Rear half of a robot's right upper-arm sleeve, 1,000 a year, white, indoor use. Origin on the shoulder's roll axis, in the arm's mid-plane; x outward, z up, y back.

- Front half: meets it at the mid-plane, flush, 57 wide at the axis. It has pilots for 2.9 mm screws at (±11, −58) and (−14, −37).
- Elbow: its spigot lies inside the sleeve below z −48, with 10 mm cups round the two lower screws, floored 1.6 behind the mid-plane. The visible joint is an arc through (−40, −58), (0, −80) and (40, −50).
- Servo: 25 wide, leaning 18° outward, rear face at y 15, with M2 threads at (15.1, −14), (0.1, −32.6) and (19.1, −26.4). Up to 2 N m.
- Yoke leg: at y 18.5 to 20.5, 20 wide, with a 5 mm finger opposite, reaching 16 from the axis. The arm must stop against it at 12° and 83°; lifting the robot puts 3.4 N m on this half.
- A 25 mm neck on the body's side passes through the sleeve over that range. Its shield turns with it inside the sleeve, out to 25.7 from the axis and 14.6 to each side of the mid-plane.
- A 1.5 mm lead runs down the servo's outer side.

This half is shell, servo mount and end stop in one, which suits an ABS moulding with a 2.2 mm wall that draws straight off the mid-plane.

A notched rib clamps the servo's rear face and holds its sides with 6 mm cheeks, so the 2 N m does not hang on three M2 screws alone. A second rib reaches to 0.65 mm from the mid-plane; with its opposite number it pinches the 1.5 mm lead.

Two blocks stand round the yoke's leg, between radii of 13.5 and 16.5 mm. At each limit the leg's edge lands on one and the finger on the other, as a couple. With levers of about 11 and 14.5 mm, 3.4 N m gives 133 N on each, or about 25 MPa under the finger, which ABS bears.

A 26 mm slot passes the neck. Screws enter from behind through deep wells, so the front stays clean. The lower wells are 9.5 mm outside and stand in the elbow's cups.

CAD program (CadQuery, mm):

```python
"""Upper arm rear right. Drawn as a left one, with x outward, and mirrored at the end: in the result, outward is -x."""

import math
import cadquery as cq

ARM = (  # z, half width, half depth, fullness
    (-135, 5, 5, 2), (-133, 11, 11, 2), (-130, 15.8, 15.8, 2), (-125, 20.6, 20.6, 2), (-118, 24.2, 24.2, 2), (-110, 25.5, 25.5, 2), (-102, 24.2, 24.2, 2), (-94, 21, 21, 2), (-87, 20.5, 21, 2), (-76, 24, 25, 2.05),
    (-62, 27, 28, 2.1), (-36, 28.5, 29, 2.5), (-20, 27.5, 29, 2.7), (0, 28.5, 30, 3), (11, 26.5, 29.5, 2.9), (19, 21.5, 27, 2.6), (24, 15.5, 22.5, 2.5), (27, 9.5, 16, 2.4), (28.5, 3, 6, 2))
ARM_WALL = 2.2
RIB = 1.4
DRAFT = 0.7  # degrees: on bosses, ribs and edges
SLOPE = math.tan(math.radians(DRAFT))
SEAM = 0.3
FAR = 400
ROLL_RANGE = (15, 80)
ARM_OVERRUN = 3
TAP_CLEAR, TAP_HEAD = 3.3, 6.3
FINE_CLEAR, FINE_HEAD = 2.4, 4.5
WELL_D = 9.5
FINE_WELL_D = 7.5
BOSS_FLOOR = 3
LARGE = dict(width=25, thick=30, holes=((-10, -18), (10, -18), (-10, -31), (10, -31)))
HORN_HIGH = 3.5
CAP_NECK, CAP_PLAY, ROLL_SERVO_TURN = 25, 0.5, 18  # the servo lies turned outward
STOP_FINGER = 5
STOP_WALL = 3
ROLL_STOP = 16.5
CRADLE_DEEP = 6
LEAD_IN = 0.6
ROLL_RIBS = (-31, -18)
LEAD_GRIP = 1.3
YOKE_WIDE = 20
ARM_SCREWS = ((-11, -58), (11, -58))
ARM_TOP_SCREW = (-14, -37)
SLEEVE_END = ((-40, -58), (0, -80), (40, -50))


def even(rows, count):
    """Rows at even steps, on curves that pass through the given ones and never overshoot them."""
    steps = [math.hypot(b[0] - a[0], max(abs(v - u) for u, v in zip(a[1:3], b[1:3]))) for a, b in zip(rows, rows[1:])]
    rates = [[(v - u) / h for u, v in zip(a, b)] for a, b, h in zip(rows, rows[1:], steps)]
    slopes = [rates[0], *([2 * p * q / (p + q) if p * q > 0 else 0 for p, q in zip(a, b)] for a, b in zip(rates, rates[1:])), rates[-1]]
    for i in range(count):
        s, k = i * sum(steps) / (count - 1), 0
        while k < len(steps) - 1 and s > steps[k]:
            s, k = s - steps[k], k + 1
        t, h = s / steps[k], steps[k]
        yield [(1 + 2 * t) * (1 - t) ** 2 * a + t * (1 - t) ** 2 * h * p + t * t * (3 - 2 * t) * b + t * t * (t - 1) * h * q for a, b, p, q in zip(rows[k], rows[k + 1], slopes[k], slopes[k + 1])]


RING, SIDE_POINTS = 24, (6, 18)


def ring(z, half, deep, full):
    """Points round one row, from the middle of the back. It leans in from its widest line, for draft."""
    for k in range(RING):
        s, c = math.sin(2 * math.pi * k / RING), math.cos(2 * math.pi * k / RING)
        r = (abs(s) ** full + abs(c) ** full) ** (-1 / full)
        y = deep * r * c
        yield cq.Vector((SLOPE * abs(y) - half) * r * s, y, z)


def hoop(points):
    a, b = SIDE_POINTS
    edges = []
    for side, way in ((points[a:b + 1], 1), (points[b:] + points[:a + 1], -1)):
        step = way * abs(side[1].y - side[0].y)
        tangents = [cq.Vector(SLOPE * step, -step, 0), cq.Vector(SLOPE * step, step, 0)]
        edges.append(cq.Edge.makeSpline(side, tangents, parameters=[float(k) for k in range(len(side))], scale=False))
    return cq.Wire.assembleEdges(edges)


def skin(depth=0):
    """The smooth solid through the arm's rows, or the one that lies an even depth under it."""
    grid = [list(ring(*row)) for row in even(ARM, 2 * len(ARM) + 2)]

    def normal(i, k):
        along = cq.Vector(0, k - RING / 2, 0) if k in SIDE_POINTS else grid[i][(k + 1) % RING] - grid[i][k - 1]
        return along.cross(grid[min(i + 1, len(grid) - 1)][k] - grid[max(i - 1, 0)][k]).normalized()

    run = [[p - normal(i, k) * depth for k, p in enumerate(points)] for i, points in enumerate(grid)]
    for i, z in ((0, ARM[0][0] + depth), (-1, ARM[-1][0] - depth)):
        run[i] = [cq.Vector(p.x, p.y, z) for p in run[i]]
    return cq.Workplane(obj=cq.Solid.makeLoft([hoop(points) for points in run]))


def posts(places, y, d, long=100):
    """Rods of diameter d at their start, which widen toward the back."""
    return cq.Workplane().newObject([
        cq.Solid.makeCone(d / 2, d / 2 + long * SLOPE, long, cq.Vector(x, y, z), cq.Vector(0, 1, 0)) for x, z in places])


def screw_wells(places, y, clear=TAP_CLEAR, head=TAP_HEAD, floor=BOSS_FLOOR):
    """Through holes and deep counterbores for screws that come from behind."""
    holes = cq.Workplane("XZ", origin=(0, y, 0)).pushPoints(places).circle(clear / 2).extrude(-floor)
    return holes.union(posts(places, y + floor, head))


def fan(angles, half_wide, long=60):
    """What a bar sweeps as it turns between two angles, counted from straight down toward the body."""
    ways = [cq.Vector(-math.sin(math.radians(a)), -math.cos(math.radians(a)), 0) for a in (angles[0], sum(angles) / 2, angles[1])]
    first = cq.Vector(-ways[0].y, ways[0].x, 0) * half_wide
    last = cq.Vector(ways[2].y, -ways[2].x, 0) * half_wide
    return [(p.x, p.y) for p in (last, last + ways[2] * long, ways[1] * (1.5 * long), first + ways[0] * long, first)]


NECK_SWEEP = (90 + ROLL_RANGE[0] - ARM_OVERRUN, 90 + ROLL_RANGE[1] + ARM_OVERRUN)


def stop_blocks(servo, eye, radius, sweep):
    """Two blocks round a fork's leg. Just past each limit, the leg's edge and the finger opposite land on them together, as a couple."""
    tips, high = servo["thick"] / 2 + HORN_HIGH - 0.5, 14
    wider = high * SLOPE
    blocks = (
        cq.Workplane("XY")
        .polyline([(radius - STOP_WALL, tips), (radius, tips), (radius + wider, tips + high), (radius - STOP_WALL - wider, tips + high)])
        .close()
        .revolve(360, (0, 0, 0), (0, 1, 0))
    )
    for angles, half_wide in ((sweep, eye + 0.02), ([a + 180 for a in sweep], STOP_FINGER / 2 + 0.02)):
        blocks = blocks.cut(
            cq.Workplane("XZ", origin=(0, tips, 0))
            .polyline(fan(angles, half_wide)).close()
            .workplane(offset=-high)
            .polyline(fan(angles, half_wide - wider)).close()
            .loft(ruled=True)
        )
    return blocks


def rib(z, start, x=(-60, 60)):
    """A rib across a shell at height z, whose edge stands so far from the split."""
    root = RIB / 2 + 40 * SLOPE
    return (
        cq.Workplane("YZ", origin=(x[0], 0, z))
        .polyline([(start, -RIB / 2), (start + 40, -root), (start + 40, root), (start, RIB / 2)])
        .close()
        .extrude(x[1] - x[0])
    )


def cradle(servo, z):
    """A notched rib: its floor clamps the servo's face, and its cheeks take the torque off the screws."""
    side, face = servo["width"] / 2, servo["thick"] / 2
    mouth = face - CRADLE_DEEP
    cheek = [(side + 2 * LEAD_IN, mouth - LEAD_IN), (side + CRADLE_DEEP * SLOPE, mouth + LEAD_IN), (side, face)]
    notch = (
        cq.Workplane("XY", origin=(0, 0, z - 3))
        .polyline([(s * x, y) for s in (1, -1) for x, y in cheek[::s]])
        .close()
        .extrude(6)
    )
    return rib(z, mouth).cut(notch)


def under(arc, fall=2 * SLOPE):
    """All below an arc across the arm. It falls away from the split, for draft."""
    start, middle, end = arc
    outline = (
        cq.Workplane("XZ")
        .moveTo(*start)
        .threePointArc(middle, end)
        .lineTo(end[0], -150)
        .lineTo(start[0], -150)
        .close()
    )
    face = cq.Face.makeFromWires(outline.val())
    return cq.Workplane(obj=cq.Solid.extrudeLinear(face, cq.Vector(0, 50, -50 * fall)))


def neck_slot():
    """What the neck sweeps in the sleeve, with play."""
    r = CAP_NECK / 2 + CAP_PLAY
    slot = cq.Workplane("XZ").polyline(fan(NECK_SWEEP, 0.3)).close().extrude(r, both=True)
    neck = cq.Workplane("XY").rect(2 * r, 2 * r).extrude(-50).edges("|Z").fillet(r - 0.5)
    for turn in NECK_SWEEP:
        slot = slot.union(neck.rotate((0, 0, 0), (0, 1, 0), turn))
    return slot


WEB = 1.6  # what the arm's screws clamp to each side of the split
TURN_COS, TURN_SIN = math.cos(math.radians(ROLL_SERVO_TURN)), math.sin(math.radians(ROLL_SERVO_TURN))
ROLL_HOLES = [(x * TURN_COS - z * TURN_SIN, x * TURN_SIN + z * TURN_COS) for x, z in LARGE["holes"][1:]]  # the neck's shield passes close by the fourth


def make_upper_arm_rear_left():
    """Rear of the sleeve. Its second rib also grips the lead."""
    face = LARGE["thick"] / 2
    beside_servo = (
        cq.Workplane(cq.Plane(origin=(LARGE["width"] / 2, face, 0), xDir=(0, 0, 1), normal=(1, SLOPE, 0)))
        .rect(FAR, FAR)
        .extrude(FAR)
    )
    grip = rib(ROLL_RIBS[1], LEAD_GRIP / 2, (0, 60)).intersect(beside_servo)

    room = (
        skin(ARM_WALL)
        .cut(cradle(LARGE, ROLL_RIBS[0]).rotate((0, 0, 0), (0, 1, 0), -ROLL_SERVO_TURN))
        .cut(grip.rotate((0, 0, 0), (0, 1, 0), -ROLL_SERVO_TURN))
        .cut(stop_blocks(LARGE, YOKE_WIDE / 2, ROLL_STOP, NECK_SWEEP))
        .cut(posts(ARM_SCREWS, WEB, WELL_D, 50))
        .cut(posts([ARM_TOP_SCREW], 0, WELL_D, 50))
        .cut(posts(ROLL_HOLES, face, FINE_WELL_D, 30))
    )
    behind_seam = cq.Workplane("XZ", origin=(0, SEAM / 2, 0)).rect(2 * FAR, 2 * FAR).extrude(-FAR)

    return (
        skin()
        .cut(room)
        .intersect(behind_seam)
        .cut(under(SLEEVE_END))
        .cut(neck_slot())
        .cut(screw_wells(ARM_SCREWS, WEB))
        .cut(screw_wells([ARM_TOP_SCREW], 0))
        .cut(screw_wells(ROLL_HOLES, face, FINE_CLEAR, FINE_HEAD, 2))
    )


result = make_upper_arm_rear_left().mirror("YZ")
```
